A tilting beam's bearing stand sits on a thin frame flange, and its load reverses every cycle: 10 kN down, 6 kN up, 94 mm out from the frame's web. Design the rib that takes this past the flange to the web. A second rib on the stand's other side takes half.

Measure out from the web's outer face, and up from the frame's top. The flange, just under the top, is 6 mm thick and 69 mm wide, inner bend radius 8 mm. The stand's side lies beside the rib, flat from 2 to 46 mm out and 180 mm high. Below, the tilt cylinder's 80 mm round anchor leaves the web at −355, full width for 148 mm; it takes 10.4 kN at 187 mm out. The cylinder's barrel starts at 157 mm. An 8 mm cable with its M12 plug crosses at 72 out, −266. Two M6 cable clamps sit on its edge at −30 and −55. Twelve a year.

The flange would flex at each reversal, so the rib goes round it. It is one flat piece of 12 mm S235, laser-cut, with a 14 mm high slot that takes the 6 mm flange and ends in a round at 76 mm out. Outside the slot a neck of 32 × 12 mm remains, centred 92 mm out, almost in line with the bearing. Half of 10 kN gives 13 MPa there.

Above the flange the rib laps the stand's side for 147 mm, which leaves long welds. Below, its foot lies on top of the anchor and runs out to 135 mm as a low toe, so it supports the anchor along most of its length and stays 22 mm short of the cylinder. A 10 mm chamfer clears the frame's inner bend. A 24 mm hole passes the cable with its plug on. The 12 mm edge gives the two M6 threads enough metal.

The part in CadQuery (millimetres):

```python
"""Anchor rib. Its toe runs out along the anchor, and the 8 mm cable passes through it.

x runs out from the web's outer face, and y up from the floor: the frame's top is at y = 720. z = 0 is the middle of the plate.
"""

import cadquery as cq

BEND_R = {2.5: 2.5, 5: 5, 6: 8, 8: 10}  # inner bend radius by thickness
PITCH = {4: 0.7, 5: 0.8, 6: 1, 8: 1.25, 10: 1.5, 12: 1.75, 16: 2, 20: 2.5}
TOP = 720
WALL = 6
WEB_Y = 422
FLANGE_W = 75
SKIN_Y = WEB_Y + WALL
CROSS_Z = 365
CROSS = (80, 45, 6)
STAND_Y = 492
ANCHOR_Z = CROSS_Z
ANCHOR_D = CROSS[0]
RIB_T = 12
RIB_CLAMP_Z = (690, 665)
RIB_W = 108
RIB_TOE = 135
RIB_LAP = 155
RIB_SLOT = 14
RIB_WAY = 24
BOX_Z = 510
VALVE_PLUG_Y = 500
ENTRY_Z = [BOX_Z + 72 - 16 * k for k in range(10)]


def tap(body, d, depth, plane, places):
    """Blind threads, drilled three pitches deeper."""
    body = body.copyWorkplane(plane).pushPoints(places).circle(d / 2).cutBlind(-depth)
    return body.copyWorkplane(plane).pushPoints(places).circle((d - PITCH[d]) / 2).cutBlind(-(depth + 3 * PITCH[d]))


def stand_rib(foot, toe, toe_corner):
    """Reaches round the flange and laps the stand's side, whose load reverses every cycle"""
    under, over, relief, edge = TOP - WALL, TOP - WALL + RIB_SLOT, BEND_R[WALL] + 2, FLANGE_W - WALL
    lap_x, lap_y = STAND_Y - SKIN_Y, TOP + RIB_LAP
    rib = (
        cq.Workplane("XY")
        .polyline([(0, foot), *toe, toe_corner, (RIB_W, over + 20), (lap_x, lap_y), (relief, lap_y),
                   (relief, over), (edge, over)])
        .threePointArc((edge + RIB_SLOT / 2, under + RIB_SLOT / 2), (edge, under))
        .lineTo(relief, under)
        .lineTo(0, under - relief)
        .close()
        .extrude(RIB_T / 2, both=True)
    )
    for (x, y), radius in [(toe_corner, 50), ((RIB_W, over + 20), 50), ((lap_x, lap_y), 10), ((relief, lap_y), 5)]:
        rib = rib.edges("|Z").edges(cq.selectors.NearestToPointSelector((x, y, 0))).fillet(radius)
    return tap(rib, 6, 9, cq.Workplane("YZ", origin=(RIB_W, 0, 0)), [(z, 0) for z in RIB_CLAMP_Z])


foot = ANCHOR_Z + ANCHOR_D / 2
rib = stand_rib(foot, [(RIB_TOE, foot), (RIB_TOE, foot + 6)], (RIB_W, foot + 25))
way = (
    cq.Workplane("XY")
    .center(VALVE_PLUG_Y - SKIN_Y, ENTRY_Z[8])
    .circle(RIB_WAY / 2)
    .extrude(RIB_T, both=True)
)

result = rib.cut(way)
```
